- One of four sliding feet that carry a robotic mower's floating shell and report when it is lifted.
- Datum: the pocket's floor, z up, mm.
- Pocket: Ø21, 24 deep. Its cap guides the plunger from z 18 to 27 in a bore that narrows from Ø10.5 to Ø10.3.
- Travel: 5 upward, ending against the cap's underside at z 18.
- Spring: Ø14.6 inside, Ø16.6 outside, 21.5 long at rest under z 24; 5 N, rising to 7 N.
- Magnet Ø6 × 3, as low as possible; its sensor is under the floor.
- Rubber post: from z 29, with a socket Ø8 and 8 deep that widens to Ø9.2.
- Loads: 22 N upward; about 10 N sideways at z 68.
- It must never stick, in damp or heat. 80,000 a year.

A plunger that sticks hides a lift, so everything follows from sliding freely. PBT-GF30 hardly swells in damp. The piece is moulded lying on its side, so foot and rod come out without draft. The gate sits on a flat of the foot, 0.7 mm inside the sliding radius, where its stub cannot rub.

Two places guide it, far apart: a foot of 20.6 mm with 0.2 mm a side in the pocket, and a 10 mm rod in the cap. The foot is 2.5 mm thick and carries the spring. Above it the body is 12.2 mm across up to z 13, where its step meets the cap after exactly 5 mm.

The magnet sits flush in the foot's underside. The hole behind it runs on up to z 35 and keeps the walls even. A barbed spigot holds the rubber post. At its root, 10 N × 39 mm gives about 9 MPa.

The part in FreeCAD (millimetres):

```python
"""Plunger."""

import math
import FreeCAD as App
import Part
from FreeCAD import Vector

POCKET_DEEP = 24
POCKET_D = 21
LIFT = 5
POST_AT = 29


def lean(height, degrees):
    return abs(height) * math.tan(math.radians(degrees))


def turned(*points):
    """A body of revolution about z through (r, z)."""
    corners = [Vector(r, 0, z) for r, z in points]
    profile = Part.Face(Part.makePolygon(corners + corners[:1]))
    return profile.revolve(Vector(0, 0, 0), Vector(0, 0, 1), 360)


def magnet_seat(d, mouth, end, ledge=0.4):
    """A seat in which a 3 mm disc magnet is glued, cored on beyond the ledge that it lies on."""
    way, r = math.copysign(1, end - mouth), d / 2 + 0.1
    return turned((0, mouth), (d / 2 + 0.3, mouth), (r, mouth + 0.3 * way), (r, mouth + 3 * way), (d / 2 - ledge, mouth + 3 * way), (d / 2 - ledge - lean(end - mouth, 0.5), end), (0, end))


CAP_COLLAR, PLUNGER_D, PLUNGER_FOOT = 6, 10, 2.5
GATE_FLAT = 9.6  # from the plunger's axis; the gate's vestige on this flat stays clear of the pocket


def spigot_line():
    return [(4, POST_AT), (4, POST_AT + 4), (4.6, POST_AT + 4.4), (3.4, POST_AT + 8), (0, POST_AT + 8)]


stop = POCKET_DEEP - CAP_COLLAR - LIFT
plunger = turned((0, 0), (POCKET_D / 2 - 0.6, 0), (POCKET_D / 2 - 0.2, 0.4), (POCKET_D / 2 - 0.2, PLUNGER_FOOT - 0.15), (6.1, PLUNGER_FOOT + 0.05), (6.1, stop),
                 (PLUNGER_D / 2, stop), (PLUNGER_D / 2, POST_AT), *spigot_line())
plunger = plunger.cut(magnet_seat(6, 0, POST_AT + 6))

corners = [Vector(GATE_FLAT, 0, 0), Vector(GATE_FLAT - lean(6, 1), -6, 0), Vector(POCKET_D, 0, 0), Vector(GATE_FLAT - lean(6, 1), 6, 0)]
gate = Part.Face(Part.makePolygon(corners + corners[:1])).extrude(Vector(0, 0, PLUNGER_FOOT + 1))
plunger = plunger.cut(gate).removeSplitter()

result = plunger
Part.show(result)
```
